We need the floor and end walls of a hydraulic oil tank for a demolition robot, 120 a year. The tank has to hold at least 65 L in a bay 335 mm wide and 700 mm long, with 500 mm of height. It stands on two supports, 295 mm wide, 189 mm ahead of the slewing axis and 263 mm behind it. Flat side plates and a lid are welded on. Measured from the tank's middle and that axis, a 48 mm suction pipe enters the floor at 22 mm left, 50 mm ahead. Bosses for M22 threads sit under the floor at 105 mm left, 228 mm ahead, and at 62 mm right, 85 mm behind. A third is on the rear wall, 34 mm right and 210 mm up. Oil reaches 80 °C, the robot shakes, and leaks aren't acceptable.

Leaks start at welds, so the fewer at the bottom the better. I fold floor and both ends from one blank, which leaves only the two sides, the bosses and the suction pipe to be welded tight below the oil.

The trough is 295 mm wide, like its supports, 595 mm long and 440 mm high. With 3 mm walls that encloses 289 × 589 × 437 mm, or 74 L. The sheet is S235, which folds and welds easily; oil protects it inside and paint outside. The bends have a 6 mm inside radius, so dirt doesn't lodge in a sharp corner.

A 3 mm sheet is too thin for an M22 thread, so its three holes are 24 mm clearance holes, and the bosses outside carry the threads. The suction pipe's hole is 48.2 mm, for welding.

The model, in build123d:

```python
"""Tank trough."""

import math
from typing import NamedTuple
from build123d import *

class Eye(NamedTuple):
    """A round end of a plate: the outline runs round this circle."""
    x: float
    y: float
    r: float


WELD_GAP = 0.2
BEND_R = {2: 3, 3: 6, 4: 8, 5: 10, 6: 14, 8: 18, 10: 24, 12: 36}  # inside radius for each thickness
STAND_X = (150, 445)
TANK_Y = (-260, 335)
TANK_H = 440
TANK_T = 3
SUCTION_AT = (22, -50)
DRAIN_AT, TRAVEL_DRAIN_AT, PUMP_DRAIN_AT = (105, -228), (-62, 85), (-34, 210)  # two in the floor, and one in the rear wall under the lowest oil level


def polar(r, angle, about=(0, 0)):
    return (about[0] + r * math.cos(math.radians(angle)), about[1] + r * math.sin(math.radians(angle)))


def heading(a, b):
    return math.degrees(math.atan2(b[1] - a[1], b[0] - a[0]))


def run(points, closed=True):
    """Lines and arcs, anticlockwise, through corners (x, y), rounded corners (x, y, radius) and Eyes."""
    reach = [p.r if isinstance(p, Eye) else 0 for p in points]
    count, lines = len(points), []
    for k in range(count if closed else count - 1):
        a, b, ra, rb = points[k], points[(k + 1) % count], reach[k], reach[(k + 1) % count]
        way = heading(a, b) - math.degrees(math.asin((rb - ra) / math.dist(a[:2], b[:2])))
        lines.append([polar(ra, way - 90, a), polar(rb, way - 90, b), way])
    arcs = {}
    for k in range(0 if closed else 1, len(lines)):
        p, before, after = points[k], lines[k - 1], lines[k]
        turn = (after[2] - before[2]) % 360
        if reach[k]:
            arcs[k] = polar(p.r, before[2] - 90 + turn / 2, p)
        elif len(p) > 2 and p[2]:
            turn -= 360 * (turn > 180)
            side, back = math.copysign(90, turn), p[2] * math.tan(math.radians(abs(turn) / 2))
            before[1], after[0] = polar(-back, before[2], p), polar(back, after[2], p)
            arcs[k] = polar(p[2], before[2] - side + turn / 2, polar(p[2], before[2] + side, before[1]))
    edges = []
    for k, (a, b, _) in enumerate(lines):
        if k in arcs:
            edges.append(Edge.make_three_point_arc(lines[k - 1][1], arcs[k], a))
        if math.dist(a, b) > 1e-6:
            edges.append(Edge.make_line(a, b))
    return Wire(edges)


def folded(section, thickness, plane, keep, cuts=(), radius=None):
    """Sheet folded along the normal of plane. section is one face of it, with the metal on its left; keep and cuts trim it."""
    corners = [section[0]]
    for a, b, c in zip(section, section[1:], section[2:]):
        corners.append((*b, (radius or BEND_R[thickness]) + thickness * ((heading(b, c) - heading(a, b)) % 360 < 180)))
    skin = Shell([Face.extrude(plane.offset(-2000) * edge, plane.z_dir * 4000) for edge in run([*corners, section[-1]], False).edges()])
    left = plane.from_local_coords(polar(1, heading(*section[:2]) + 90)) - plane.origin
    return thickened(skin, thickness, plane.from_local_coords(section[0]), left, keep, cuts)


def pieces_of(result):
    return list(result.faces()) if result else []


def thickened(skin, thickness, point, way, keep, cuts=()):
    """Trims a folded skin and gives it its thickness, toward way at point."""
    faces = [kept for face in skin.faces() for kept in pieces_of(face & keep)]
    skin = Shell([kept for face in faces for kept in (pieces_of(face.cut(*cuts)) if cuts else [face])])
    flat = min(skin.faces().filter_by(GeomType.PLANE), key=lambda f: abs((f.center() - point).dot(f.normal_at())) + 1 - abs(f.normal_at().dot(way)))
    with BuildPart() as part:
        add(Solid.thicken(skin, math.copysign(thickness, flat.normal_at().dot(way))))
    return part.part


def rod(d, start, way, length):
    return Solid.make_cylinder(d / 2, length, Plane(origin=start, z_dir=way))


def block(x0, x1, y0, y1, z0, z1):
    return Solid.make_box(x1 - x0, y1 - y0, z1 - z0, Plane((x0, y0, z0)))


UP = (0, 0, 1)
Y = (0, 1, 0)


def seat(d):
    """The hole in a plate for a boss or tube that is welded in."""
    return d + WELD_GAP


STAND_HALF = (STAND_X[1] - STAND_X[0]) / 2


def trough(ends, height, thickness, cuts=()):
    """A floor and its two ends, folded from one blank."""
    section = [(ends[0], height), (ends[0], 0), (ends[1], 0), (ends[1], height)]
    return folded(section, thickness, Plane.YZ, block(-STAND_HALF, STAND_HALF, -600, 600, -10, 500), cuts)


ports = [*(rod(24, (*at, -5), UP, 10) for at in (DRAIN_AT, TRAVEL_DRAIN_AT)), rod(24, (PUMP_DRAIN_AT[0], TANK_Y[1] - 5, PUMP_DRAIN_AT[1]), Y, 10)]

result = trough(TANK_Y, TANK_H, TANK_T, [rod(seat(48), (*SUCTION_AT, -5), UP, 10), *ports])
```
